Design one of two half shells that close the narrow part of a robot's forearm and make it flush with the Ø96 mm links at both ends. The tube inside is 159 mm long, with a Ø92.5 land 6 mm long at each end and Ø70 between; at one end, screw heads on an 82 mm circle reach 9 mm in from the end. The opposite half brings four M3 screws square to the parting plane, 41 mm either side of the axis, at 25 and 134 mm from one end, and they must pull both halves tight on the lands. Hands and coolant splashes touch the outside. 500 a year.

The section is the same along the whole length, so I extrude it in 6063, cut it to 158.8 mm and paint it. That leaves 0.1 mm at each end.

The shell is Ø96 outside and Ø92.5 inside, a 1.75 mm wall that lies on the lands. It must stop 0.1 mm short of the parting plane, so that the screws clamp the tube before the edges can meet. Extruding alone can't hold that: a section this size strays by a few tenths of a millimetre. So I have the edges extruded 1 mm too long and mill them to 46.15 mm from the crown of the bore, within 0.05 mm.

A thin wall can't hold a thread, so each edge carries a rib 4.5 mm thick, tapped M3 at the four screw places. The ribs reach in to 37 mm from the axis, 2 mm clear of the Ø70 tube.

At both ends I mill the ribs back 12 mm. That clears the 6 mm lands, and the screw heads by 3 mm.

Saw and mill leave the outer edges sharp where hands touch them. So I break them by 0.3 mm, at both ends and along the parting, before it is painted.

The part in FreeCAD (millimetres):

```python
"""Outer forearm cover."""

import FreeCAD as App
import Part
from FreeCAD import Vector
from math import sqrt

FOREARM = 483
LEAD = 0.5  # lead-in chamfer
EDGE = 0.3  # broken edge

# Housing of the small joint
SHELL_D = 97
NECK_D = SHELL_D - 1
NECK = 57

FOREARM_D = NECK_D
MIDDLE_SEAM = 267
WRIST_SEAM = FOREARM - NECK
FRONT_LENGTH = WRIST_SEAM - MIDDLE_SEAM
LAND_D = 92.5
COVER_GAP = 0.1  # from a cover to the parting and to its neighbours
COVER_RIB, COVER_RIB_R, COVER_RIB_INSET, COVER_RELIEF_R = 4.5, 37, 12, 3
COVER_SCREW_R = 41
COVER_SCREW_INSET = 25
COVER_SCREW_M = 3


def cover_section():
    """An extruded half shell with a screw rib along each edge."""
    outer_r, inner_r = FOREARM_D / 2, LAND_D / 2
    rib_x = COVER_GAP + COVER_RIB
    outer_y = sqrt(outer_r**2 - COVER_GAP**2)
    inner_y = sqrt(inner_r**2 - rib_x**2)
    z = COVER_GAP

    outside = Part.Arc(Vector(COVER_GAP, -outer_y, z), Vector(outer_r, 0, z), Vector(COVER_GAP, outer_y, z))
    inside = Part.Arc(Vector(rib_x, inner_y, z), Vector(inner_r, 0, z), Vector(rib_x, -inner_y, z))
    left_rib = Part.makePolygon([
        Vector(COVER_GAP, outer_y, z),
        Vector(COVER_GAP, COVER_RIB_R, z),
        Vector(rib_x, COVER_RIB_R, z),
        Vector(rib_x, inner_y, z),
    ])
    right_rib = Part.makePolygon([
        Vector(rib_x, -inner_y, z),
        Vector(rib_x, -COVER_RIB_R, z),
        Vector(COVER_GAP, -COVER_RIB_R, z),
        Vector(COVER_GAP, -outer_y, z),
    ])
    edges = [outside.toShape()] + left_rib.Edges + [inside.toShape()] + right_rib.Edges
    return Part.Face(Part.Wire(edges))


def cover_relief(z):
    """A block with rounded corners that clears the ribs around that height."""
    block = Part.makeBox(
        COVER_GAP + COVER_RIB + LEAD, LAND_D, 2 * COVER_RIB_INSET,
        Vector(0, -LAND_D / 2, z - COVER_RIB_INSET),
    )
    corners = [e for e in block.Edges if e.BoundBox.XLength > 1]
    return block.makeFillet(COVER_RELIEF_R, corners)


def cover_spots():
    return [(y, z) for z in (COVER_SCREW_INSET, FRONT_LENGTH - COVER_SCREW_INSET) for y in (-COVER_SCREW_R, COVER_SCREW_R)]


def cover_holes():
    """The screws go in from the side that faces the upper arm."""
    return [
        Part.makeCylinder(COVER_SCREW_M / 2, COVER_RIB, Vector(COVER_GAP, y, z), Vector(1, 0, 0))
        for y, z in cover_spots()
    ]


cover = cover_section().extrude(Vector(0, 0, FRONT_LENGTH - 2 * COVER_GAP))

# the ribs end short of the tube's lands and the wrist's screws
cover = cover.cut([cover_relief(0), cover_relief(FRONT_LENGTH)])

# all round the outside, where hands touch it
outside = max(cover.Faces, key=lambda f: f.Area)
cover = cover.makeChamfer(EDGE, outside.Edges)

cover = cover.cut(cover_holes())

result = cover
Part.show(result)
```
